In an air-driven pump, a plate ties each bellows' closed end to four coupling rods. It is also the stroke's end stop and the target of an inductive switch.

Heights are from the outer face of the split ring behind the bellows' end.

- Split ring: 176 mm across, with six M5 threads on a 160 mm circle, at 30° from the horizontal and every 60° from there.
- Bellows' end: 130 mm across and 7 mm high, with a 2.5 mm O-ring in a 2 mm step at its rim.
- Rods: tapped M5, behind that ring at 45° on the same circle. At the stop each pushes with up to 0.9 kN.
- Chamber: 180 mm bore, with dry air, or acid after a leak. Its end wall, at 21 mm in mid-stroke, must stop the plate after 10 mm of travel. It has a central 50 mm dish, and the M12 switch 47 mm off the axis. Two leak electrodes, 11 mm across, stand 1 mm out of it, with their centres 11 mm to either side of the lowest M5 thread's.

Build 400 a year.

The plate is a shallow hat, its rim screwed to the split ring and rods. I cut blanks from 304 stainless plate by laser and turn the steps. Steel gives the switch its target. Hydrochloric and hydrofluoric acid attack 304, as does hot or diluted sulphuric acid, so the plate must be renewed after such a leak.

The hub's face is at 11 mm, so it meets the wall after 21 − 11 = 10 mm. It is 140 mm across, which covers the switch and bears on the wall round the dish. The M5 heads on their spring washers reach 10.2 mm, so they clear the wall by 0.8 mm. The lowest head, 8.5 mm across, passes between the leak electrodes with 11 − 5.5 − 4.25 = 1.25 mm on each side.

A recess 132 mm across and 7 mm deep takes the bellows' end. It presses the O-ring to 2 mm, which keeps the end against the split ring.

Rim, hub wall and hub face are all 4 mm thick. At the stop a rod pushes 10 mm outside the hub. If only 30 mm of rim shared this, it would see 900 × 10 / (30 × 4² / 6) = 113 MPa, against 205 MPa yield.

The part in FreeCAD (millimetres):

```python
"""Actuation plate. Takes the bellows' crown; its hub is the sensor's target and the backstop."""

import FreeCAD as App
import Part
from FreeCAD import Vector
from math import cos, radians, sin

EDGE = 0.5
DIAGONAL = 45
CROWN_L = 7
DISC_D, DISC_T, DISC_RIM, DISC_HUB, DISC_RECESS = 176, 11, 4, 140, 132
ROD_CIRCLE = 160
CLAMP_HOLE = 5.5


def on_circle(d, count, start):
    return [(d / 2 * cos(radians(start + 360 * k / count)), d / 2 * sin(radians(start + 360 * k / count))) for k in range(count)]


RODS = on_circle(ROD_CIRCLE, 4, DIAGONAL)
CLAMPS = on_circle(ROD_CIRCLE, 6, 30)


def disc(d, z0, z1):
    return Part.makeCylinder(d / 2, z1 - z0, Vector(0, 0, z0))


def rims(part, d, *heights):
    """The circular edges of diameter d at these heights."""
    circles = [e for e in part.Edges if isinstance(e.Curve, Part.Circle)]
    return [e for e in circles if abs(2 * e.Curve.Radius - d) < 0.01 and any(abs(e.Curve.Center.z - z) < 0.01 for z in heights)]


plate = disc(DISC_D, 0, DISC_RIM)
plate = plate.fuse(disc(DISC_HUB, DISC_RIM, DISC_T)).removeSplitter()
plate = plate.cut(disc(DISC_RECESS, 0, CROWN_L))
plate = plate.makeChamfer(EDGE, rims(plate, DISC_HUB, DISC_T) + rims(plate, DISC_RECESS, 0))
holes = [Part.makeCylinder(CLAMP_HOLE / 2, DISC_T + 2, Vector(x, y, -1)) for x, y in RODS + CLAMPS]
plate = plate.cut(Part.makeCompound(holes))

result = plate
Part.show(result)
```
